We need 1,500 fixed rings a year for the crossed roller bearing that carries a robot arm at its gearhead, with up to 1.1 kN on a roller. From the motor-side face, 44 rollers of 6 mm run at 7 mm on an 85 mm circle round an 84 mm inner ring, and an 84 x 94 x 5 seal ends at 20.5, where the ring seats in a 110 H7 housing; a 110 mm lip centres the first 2 mm with 0.01 mm play. A clamped rim lies on the motor face, with a grease-tight joint and a diaphragm inside 90 mm that moves 0.1 mm; twelve M4 screws pass at 30° steps on 102 mm, four M4 screws end in the ring at 45°, and rollers enter at 255° through a hole closed by a plug, 9 mm wide to radius 49 and 11 mm beyond, with a 3 mm pin at radius 51.

With screws on 102 mm and rollers on 85 mm there is no room for a separate race, so the 90 degree V track is cut in the ring itself. About 2 mm remains between the track's relief and the screw holes. The steel is 100Cr6, turned from tube and drilled soft; the track is then induction hardened and ground with the plug pinned in, so that the plug's share can be ground to meet it.

The outside is 109.99 mm for the close lip. Its last 1.2 mm steps down to 109.4 mm to lead into the housing. Inside the clamped rim the motor face stands back 0.5 mm, which frees the diaphragm. An O-ring groove 1.15 mm deep seals that face inside the screws. The four case screws get blind threads 8 mm deep. The plug's hole has a chamfer at its step, so its seal isn't cut on the way in.

The model, in CadQuery:

```python
"""Outer ring."""

from math import cos, radians, sin, sqrt, tan
import cadquery as cq

EDGE = 0.5  # the track's cut starts this much inside the bore, on the diameter
BREAK = 0.3  # chamfer on thin walls
CENTRING = 0.01  # play of the ring in the lip that centres it: the outside is ground to suit the lip's bore
DRILL_POINT = 140
PITCH = {3: 0.5, 4: 0.7, 5: 0.8}
CLEARANCE = {3: 3.4, 4: 4.5}
MOUNT_CIRCLE, MOUNT_SCREW = 102, 4
MOUNT_ANGLES = [30 * k for k in range(12)]
CORNER_ANGLES = [45 + 90 * k for k in range(4)]
CASE_SCREW = 4
CASE_THREAD_L = 8
DOWEL_D = 3
OUTPUT_SEAL = (84, 94, 5)
BRIM_ORING, BRIM_GROOVE = (92, 1.5), (2, 1.15)
RIM_BORE = 90
RING_D, RING_W = 110, 20.5
RING_STEP_D, RING_STEP_L = 109.4, 1.2  # a narrow step leads the ring into the host's bore
DIAPHRAGM_GAP = 0.5  # inside the rim the outer ring stands back from the diaphragm, which moves by 0.1 at most
ROLLER_CIRCLE = 85
ROLLER_D = 6
RING_BORE = 86
TRACK_Z = 7
TRACK_HALF = ROLLER_D / sqrt(2)  # half the diagonal of the square that the two V tracks enclose
TRACK_RELIEF_W = 1  # half-round relief and grease way at the foot of each V
PLUG_D = 9
PLUG_HEAD_D = 11
PLUG_SHOULDER_X = 6
PLUG_ANGLE = 255
PLUG_PIN_SUNK = 15


def polar(r, angle):
    return r * cos(radians(angle)), r * sin(radians(angle))


def on_circle(d, angles):
    return [polar(d / 2, a) for a in angles]


def chamfered(corners):
    """Points (radius, z) of a closed half section; a corner is (diameter, z), and its third number is its chamfer."""
    points = []
    for before, (d, z, *size), after in zip(corners[-1:] + corners, corners, corners[1:] + corners[:1]):
        if not size:
            points.append((d / 2, z))
            continue
        for other in (before, after):
            way = cq.Vector((other[0] - d) / 2, other[1] - z, 0).normalized() * size[0]
            points.append((d / 2 + way.x, z + way.y))
    return points


def turned(corners):
    """The piece turned about Z from a half section."""
    return cq.Workplane("XZ").polyline(chamfered(corners)).close().revolve(360, (0, 0, 0), (0, 1, 0))


def drilled(d, depth):
    """Corners at the foot of a hole drilled up from z = 0."""
    return [(d, depth), (0, depth + d / 2 / tan(radians(DRILL_POINT / 2)))]


def tap_drill(size, length):
    """Diameter and depth of the drilling under a blind thread."""
    return size - PITCH[size], length + 3 * PITCH[size]


def ream_drill(size, length):
    """Diameter and depth of the drilling under a blind reamed hole."""
    return size - 0.2, length + 1


def blind_holes(points, size, length, drill):
    """The room that blind holes take above z = 0, tapped or reamed in a deeper drilling."""
    foot = drilled(*drill(size, length))
    hole = turned([(0, 0), (size, 0), (size, length), (foot[0][0], length), *foot]).val()
    return cq.Workplane("XY").pushPoints(points).eachpoint(lambda loc: hole.moved(loc))


def face_groove(oring, groove):
    """The room of an O-ring's groove, sunk from z = 0 up."""
    mean, (width, depth) = sum(oring), groove
    return turned([(mean - width, 0), (mean + width, 0), (mean + width, depth), (mean - width, depth)])


def track(land_d, z):
    """The room of a 90 degree V track, with its relief, in the bore of that diameter."""
    floor, relief = ROLLER_CIRCLE / 2 + TRACK_HALF, TRACK_RELIEF_W / 2
    foot, mouth = floor - relief, floor - land_d / 2
    return (
        cq.Workplane("XZ")
        .moveTo(foot, z + relief)
        .lineTo(land_d / 2, z + mouth)
        .lineTo(land_d / 2, z - mouth)
        .lineTo(foot, z - relief)
        .threePointArc((floor, z), (foot, z + relief))
        .close()
        .revolve(360, (0, 0, 0), (0, 1, 0))
    )


outside, seal_z, step_z = RING_D - CENTRING, RING_W - OUTPUT_SEAL[2], RING_W - RING_STEP_L
shoulder, mouth = RING_BORE / 2 + PLUG_SHOULDER_X, RING_D / 2 - 2 * BREAK

ring = turned([
    (RING_STEP_D, RING_W, BREAK), (RING_STEP_D, step_z), (outside, step_z - BREAK), (outside, 0, BREAK),
    (RIM_BORE, 0), (RIM_BORE - 2 * DIAPHRAGM_GAP, DIAPHRAGM_GAP), (RING_BORE, DIAPHRAGM_GAP, BREAK),
    (RING_BORE, seal_z, BREAK), (OUTPUT_SEAL[1], seal_z), (OUTPUT_SEAL[1], RING_W, BREAK)])
ring = ring.cut(track(RING_BORE - EDGE, TRACK_Z))
ring = ring.cut(face_groove(BRIM_ORING, BRIM_GROOVE))

mount_holes = (
    cq.Workplane("XY")
    .pushPoints(on_circle(MOUNT_CIRCLE, MOUNT_ANGLES))
    .circle(CLEARANCE[MOUNT_SCREW] / 2)
    .extrude(RING_W)
)
ring = ring.cut(mount_holes)
ring = ring.cut(blind_holes(on_circle(MOUNT_CIRCLE, CORNER_ANGLES), CASE_SCREW, CASE_THREAD_L, tap_drill))

# the rollers go in here
loading_hole = (
    turned([
        (0, 0), (PLUG_D, 0), (PLUG_D, shoulder, BREAK), (PLUG_HEAD_D, shoulder), (PLUG_HEAD_D, mouth),
        (PLUG_HEAD_D + 2, mouth + 1), (0, mouth + 1)])
    .rotate((0, 0, 0), (0, 1, 0), 90)
    .rotate((0, 0, 0), (0, 0, 1), PLUG_ANGLE)
    .translate((0, 0, TRACK_Z))
)
ring = ring.cut(loading_hole)
ring = ring.cut(blind_holes(on_circle(MOUNT_CIRCLE, [PLUG_ANGLE]), DOWEL_D, PLUG_PIN_SUNK, ream_drill))

result = ring
```
